A glass gripper hangs under a robot's flange on an aluminium tube, 85 mm outside and 65 mm inside, and the tube's lower end must be joined to the gripper's 8 mm deck so that the gripper can be taken off from below. The deck has six 11 mm holes on a 120 mm circle, centred on the tube. Braking with a pane bends the joint with about 400 N m, and 2,500 are made a year.

The deck's screws come from below, so this piece has to carry their threads, and the tube is welded to its top. I make it a disc of 6061, like the tube, so that the two weld.

It is 16 mm thick. An M10 screw then gets about 15 mm of thread, one and a half diameters, which aluminium needs. The load on the worst screw is only 4 × 400 / (6 × 0.12) = 2.2 kN. At 146 mm across, the disc leaves 8 mm of metal outside each thread. On the inside there is 12.5 mm between thread and tube for the weld.

A stub of 64.5 mm, 5 mm high, centres the tube while it is tacked. The threads go right through, so chips fall out when they are tapped. Disc and stub are turned from one piece, and a jig places the six holes.

A 5 mm hole, drilled in the lathe, runs right through the middle of disc and stub as a vent. The tube's upper end is welded to a solid disc too, so without the hole the air shut inside swells with the heat and blows through the last of the weld. The hole must stay open while the tube is welded; the deck covers it only afterwards.

The model, in OpenSCAD:

```openscad
/* Spacer base. */

$fn = 180;

LEAD_IN = 0.8;
SPACER_TUBE = [85, 10, 136];  // diameter, wall, length
SPACER_FOOT = [146, 16];      // diameter, thickness
SPACER_FOOT_PCD = 120;
DECK_SCREW = 10;
DECK_SCREWS = 6;
VENT = 5;
SPIGOT = [SPACER_TUBE[0] - 2 * SPACER_TUBE[1] - 0.5, 5];  // diameter, height
eps = 0.1;

// The foot and the spigot that centres the tube, with a lead-in on each outer edge
module body() {
    r = SPACER_FOOT[0] / 2;
    spigot_r = SPIGOT[0] / 2;
    z1 = SPACER_FOOT[1];
    z2 = z1 + SPIGOT[1];

    rotate_extrude()
        polygon([
            [0, 0],
            [r - LEAD_IN, 0],
            [r, LEAD_IN],
            [r, z1 - LEAD_IN],
            [r - LEAD_IN, z1],
            [spigot_r, z1],
            [spigot_r, z2 - LEAD_IN],
            [spigot_r - LEAD_IN, z2],
            [0, z2]
        ]);
}

module deck_screws() {
    for (k = [0 : DECK_SCREWS - 1])
        rotate([0, 0, k * 360 / DECK_SCREWS])
            translate([SPACER_FOOT_PCD / 2, 0, -eps])
                cylinder(d = DECK_SCREW, h = SPACER_FOOT[1] + 2 * eps);
}

// lets hot air out of the tube while it is welded
module vent() {
    translate([0, 0, -eps])
        cylinder(d = VENT, h = SPACER_FOOT[1] + SPIGOT[1] + 2 * eps);
}

difference() {
    body();
    deck_screws();
    vent();
}
```
